A profile rail is screwed to the outside of a closed aluminium box column, and its screws need threads inside. Heights are from the rail's middle.
- Thirteen M5 screws at 60 mm pitch hold the rail. One more at each end, 397.5 mm from the middle, holds a stop.
- The wall behind the rail is 5 mm thick. The rail's screws reach 6 mm past its inner face, those of the stops 7.5 mm.
- The cavity is 140 mm wide and 39 mm deep. It ends 429 mm below and 437 mm above the middle. Its top is closed once this part is in, and nobody can reach inside after that.
- The rail must come off without the threads getting lost.
- In a jam the rail's carriage tips with 260 N m. Reckon that two neighbouring screws bear it.
- One per lift, 12 a year.

Five millimetres of aluminium is only one screw diameter, too little thread for a rail that is loaded by tipping. Loose nuts could not be held in a closed column. So one steel bar behind the wall carries all fifteen M5 threads.

In a jam one screw pulls with 260 N m / 60 mm = 4.3 kN. On half the cylinder of a 6 mm long thread, π × 5 × 6 / 2 = 47 mm², that is about 92 MPa in shear. S235 yields in shear at about 136 MPa.

The bar is 8 mm thick, so even the stops' screws end inside it. Its width is 20 mm, and its length of 820 mm leaves 10 mm beyond the last threads.

Two M4 threads, 330 mm from the middle, take countersunk screws through the wall. They lie under the rail, midway between its own screws, and hold the bar while the rail is off.

It is sawn from bright flat bar, drilled and tapped in a jig, and zinc plated.

The part in CadQuery (millimetres):

```python
"""Nut bar, lying down: X is the height from the rail's middle, and the face at Z = 0 bears on the column's wall."""

import cadquery as cq

M4 = 4
M5 = 5
GUIDE_PITCH = 60
GUIDE_HOLES, STOP_Z = 13, 397.5  # beyond the holes for its screws, the rail has one at each end for a stop
GUIDE_ZS = [-STOP_Z, *[GUIDE_PITCH * (k - GUIDE_HOLES // 2) for k in range(GUIDE_HOLES)], STOP_Z]
NUT_BAR_W, NUT_BAR_T, NUT_BAR_L, NUT_BAR_SCREW_Z = 20, 8, 820, 330  # gives the rail's screws a steel thread
BOTH = (-1, 1)

bar = (
    cq.Workplane("XY", origin=(0, 0, -NUT_BAR_T))
    .box(NUT_BAR_L, NUT_BAR_W, NUT_BAR_T, centered=(True, True, False))
    .faces(">Z")
    .workplane(origin=(0, 0, 0))
    .pushPoints([(z, 0) for z in GUIDE_ZS])
    .hole(M5)
    .faces(">Z")
    .workplane(origin=(0, 0, 0))
    .pushPoints([(s * NUT_BAR_SCREW_Z, 0) for s in BOTH])
    .hole(M4)
)

result = bar
```
